- Front face of a small air slide: it joins the guided table to the piston rod and carries the user's tooling.
- Datum: mid-width x, plate's back y, slide's base z.
- Table end: head 9.52 wide from z 29 to 32.7, foot 7.7 wide down to z 20.8, #4-40 threads at z 29.4 and 23.05. Its end stands 0.6 mm forward of the plate's back.
- Rod end: 4.4 mm across at z 9.2, on the plate's back, with a #4-40 thread. Its axis can lie 0.15 mm off.
- A stop screw at z 18 ends 0.23 mm behind the plate's back when retracted, and must be adjustable with a 1/16 in key from the front.
- The slide's body ends 1.55 mm behind the plate's back when retracted.
- Tooling: #6-32 at x ±7.145, z 13.5 and 26.2; 3/32 in dowels at x ±7.145, z 19.85.
- Loads: 67 N thrust; roll 3.4 N m at rest, 1.5 N m moving.
- Room: 26 wide, z 0 to 36. Quantity: 1,200 a year.

Two screws only 6.35 mm apart must hold the roll moment. At 1,930 N each, friction gives about 1.85 N m, enough while moving. For the rest, the table's end sits in a notch 0.6 mm deep whose flanks have 0.08 mm of play in all. The plate can slip by that much near 3.4 N m.

It is milled from 6061-T6 and hard anodised, 20.5 x 31.75 x 6.35 mm. The thickness sinks the cap screw heads 3 mm deep and leaves 3.35 mm under them, less the notch.

The rod's hole is 3.2 mm for a 2.85 mm screw, so the rod finds its own centre before tightening. A 2.3 mm hole passes the key to the stop screw, and a recess 4 mm across and 1 mm deep behind it keeps the plate 1.2 mm off the screw's end.

The #6-32 holes are counterbored from behind, so tooling can also be bolted from the back with #4 screws. Their heads, 2.84 mm high, stand 0.34 mm out of the 2.5 mm counterbores and clear the body by 1.2 mm.

The model, in CadQuery:

```python
"""Tool plate."""

import cadquery as cq

INCH = 25.4
DOWEL_D = 2.4  # slip fit for 3/32 in dowels
MOUTH = 0.15  # countersink of the holes in outer faces, a side
BORE_Z = 9.2
TABLE_W = 9.52
TABLE_TOP = 32.7
TABLE_BOTTOM = 20.8
TABLE_FOOT_W = 7.7
STOP_Z = 18
PLATE_W, PLATE_T, PLATE_H, PLATE_Z, PLATE_CORNER = 20.5, 6.35, 31.75, 0.8, 0.8
NOTCH_DEPTH = 0.6  # the table's end is let into the plate: flanks at head and foot clock it, and the foot stands on a land
NOTCH_PLAY = 0.08  # more than the two milled widths scatter, and less than the cap screws' play
NOTCH_FUNNEL_Z, NOTCH_LOBE_R = (28.6, 27.1), 1.1  # the foot's lead-in, and the reliefs for its corners
NOTCH_HEAD_X, NOTCH_FOOT_X = (TABLE_W + NOTCH_PLAY) / 2, (TABLE_FOOT_W + NOTCH_PLAY) / 2
PLATE_PITCH_X, PLATE_PITCH_Z, PLATE_ROW_Z = 14.29, 12.7, 19.85
PLATE_SCREW_Z = (29.4, 23.05)
PLATE_THREAD_D = 0.138 * INCH  # 6-32 UNC
PLATE_BACK_BORE_D, PLATE_BACK_BORE_DEPTH = 5, 2.5  # for the head of a #4 cap screw from behind
CAP_SCREW_SEAT_D, CAP_SCREW_SEAT_DEPTH = 5.55, 3
CAP_SCREW_HOLE, ROD_SCREW_HOLE, ACCESS_D = 3, 3.2, 2.3  # the rod's wider hole lets it centre itself
STOP_RECESS_D, STOP_RECESS_DEPTH = 4, 1  # keeps the plate's back off the end of the front stroke screw
SIDES = (-1, 1)
PLATE_THREADS = [(s * PLATE_PITCH_X / 2, PLATE_ROW_Z + t * PLATE_PITCH_Z / 2) for s in SIDES for t in SIDES]
PLATE_DOWELS = [(s * PLATE_PITCH_X / 2, PLATE_ROW_Z) for s in SIDES]

# Workplanes on the plate's two faces, with z outward and y up
front = cq.Workplane(cq.Plane(origin=(0, PLATE_T, 0), xDir=(-1, 0, 0), normal=(0, 1, 0)))
rear = cq.Workplane("XZ")

plate = (
    cq.Workplane("XZ")
    .center(0, PLATE_Z + PLATE_H / 2)
    .rect(PLATE_W, PLATE_H)
    .extrude(-PLATE_T)
    .edges("|Y")
    .chamfer(PLATE_CORNER)
    .faces("<Y or >Y")
    .edges()
    .chamfer(MOUTH)
)

# Notch for the table's end
flank = [
    (NOTCH_FOOT_X, TABLE_BOTTOM),
    (NOTCH_FOOT_X, NOTCH_FUNNEL_Z[1]),
    (NOTCH_HEAD_X, NOTCH_FUNNEL_Z[0]),
    (NOTCH_HEAD_X, TABLE_TOP),
]
notch = (
    cq.Workplane("XZ")
    .polyline(flank + [(-x, z) for x, z in reversed(flank)])
    .close()
    .extrude(-NOTCH_DEPTH)
    .pushPoints([(s * (NOTCH_FOOT_X - NOTCH_LOBE_R), TABLE_BOTTOM) for s in SIDES])
    .circle(NOTCH_LOBE_R)
    .extrude(-NOTCH_DEPTH)
)
plate = plate.cut(notch)

# Cap screws of table and rod
plate = (
    plate.copyWorkplane(front)
    .pushPoints([(0, z) for z in PLATE_SCREW_Z])
    .cboreHole(CAP_SCREW_HOLE, CAP_SCREW_SEAT_D, CAP_SCREW_SEAT_DEPTH)
    .copyWorkplane(front)
    .pushPoints([(0, BORE_Z)])
    .cboreHole(ROD_SCREW_HOLE, CAP_SCREW_SEAT_D, CAP_SCREW_SEAT_DEPTH)
)

# The user's tooling: tapped from the front, or bolted from behind
plate = (
    plate.copyWorkplane(front)
    .pushPoints(PLATE_THREADS)
    .cskHole(PLATE_THREAD_D, PLATE_THREAD_D + 2 * MOUTH, 90)
    .copyWorkplane(rear)
    .pushPoints(PLATE_THREADS)
    .hole(PLATE_BACK_BORE_D, PLATE_BACK_BORE_DEPTH)
    .copyWorkplane(front)
    .pushPoints(PLATE_DOWELS)
    .cskHole(DOWEL_D, DOWEL_D + 2 * MOUTH, 90)
)

# Key hole to the front stroke screw, recessed from behind for the screw's end
plate = (
    plate.copyWorkplane(rear)
    .pushPoints([(0, STOP_Z)])
    .cboreHole(ACCESS_D, STOP_RECESS_D, STOP_RECESS_DEPTH)
)

result = plate
```
